A truck's drive wheel hangs from a seat plate that slides on two upright columns. One sleeve on each column guides the plate. The datum is the plate's top face in mid-position, on the column's axis.

- The plate is 19.05 mm thick and has a 46 mm bore.
- The column is ground to 25.4 mm and passes right through. Wrapped bushes, 28.6 mm outside and 25.4 long, run on it.
- Travel is 10 mm each way, and the sleeve is the stop: against a deck 210.35 mm below, and a tube, 38.1 × 2.5 mm, whose end is 28 mm above.
- A coil spring, 62 mm outside and 44 inside, presses on it from above with up to 2.4 kN.
- The wheel pushes with up to 2.26 kN at the floor, 343 mm below, shared by two sleeves.
- 600 a year.

The side push acts far below the plate, so I want the bushes as far apart as the stops allow. The sleeve reaches from 18 mm above the datum to 200.35 below, exactly 10 mm short of each stop, and the bush centres are 191 mm apart. The lower bush then takes 1.13 × 347 / 191 = 2.05 kN, or 3.2 MPa.

It is turned in one piece from C45. A 62 × 10 mm flange rests on the plate and carries the spring, and a 43 mm pilot above it centres the coil. A 45.98 mm fit locates the sleeve in the plate. Below the plate an M45 × 1.5 thread takes a lock nut, so it clamps without welding and can be replaced.

Between the bush seats the bore is 27 mm, clear of the column. Fit, thread and lower seat are turned in one chucking to keep them in line.

The model, in OpenSCAD:

```openscad
// Guide sleeve. A lock nut draws its flange onto the seat. Its bushes lie as far apart as the deck allows, and the deck stops it.

$fn = 96;

SPRING_TRAVEL = 10;
T13 = 12.7;
T19 = 19.05;
DECK_Z0 = 120;
DECK_TOP = DECK_Z0 + T13;
GEAR_Z0 = 274;
GEAR_W = 22;
GEAR_RECESS = 3;
SLEW_W = 25;
SLEW_Z0 = GEAR_Z0 + GEAR_W - GEAR_RECESS;
HUB_FLANGE = [134, 6];
SEAT_Z0 = SLEW_Z0 + SLEW_W + HUB_FLANGE[1];
SEAT_TOP = SEAT_Z0 + T19;
BUSH_D = 28.6;
BUSH_L = 25.4;
SLEEVE_D = 46;
SLEEVE_BODY = 42;
SLEEVE_BORE = 27;
SLEEVE_FLANGE = [62, 10];
SLEEVE_PILOT = [43, 8];
SLEEVE_THREAD = [45, 1.5, 33];
SLEEVE_RELIEF = [16.5, 19.5];
SPRING_Z0 = SEAT_TOP + SLEEVE_FLANGE[1];
SLEEVE_Z0 = DECK_TOP + SPRING_TRAVEL;
SLEEVE_TOP = SPRING_Z0 + SLEEVE_PILOT[1];

fit = SLEEVE_D / 2 - 0.01;
body = SLEEVE_BODY / 2;
flange = SLEEVE_FLANGE[0] / 2;
pilot = SLEEVE_PILOT[0] / 2;
bore = SLEEVE_BORE / 2;
seat = BUSH_D / 2;
z0 = SLEEVE_Z0 - SEAT_TOP;
top = SLEEVE_TOP - SEAT_TOP;
crest = SLEEVE_THREAD[0] / 2;
end = -SLEEVE_THREAD[2];

module sleeve() {
    rotate_extrude()
        polygon([
            [seat + 0.5, z0],
            [body - 0.5, z0],
            [body, z0 + 0.5],
            [body, end],
            [crest, end + crest - body],
            [crest, -SLEEVE_RELIEF[1]],
            [body, -SLEEVE_RELIEF[1]],
            [body, -SLEEVE_RELIEF[0]],
            [crest, -SLEEVE_RELIEF[0]],
            [fit, 0.5 - SLEEVE_RELIEF[0]],
            [fit, 0],
            [flange, 0],
            [flange, SLEEVE_FLANGE[1]],
            [pilot, SLEEVE_FLANGE[1]],
            [pilot, top - 0.8],
            [pilot - 0.8, top],
            [seat + 0.5, top],
            [seat, top - 0.5],
            [seat, top - BUSH_L - 1],
            [bore, top - BUSH_L - 1],
            [bore, z0 + BUSH_L + 1],
            [seat, z0 + BUSH_L + 1],
            [seat, z0 + 0.5]
        ]);
}

sleeve();
```
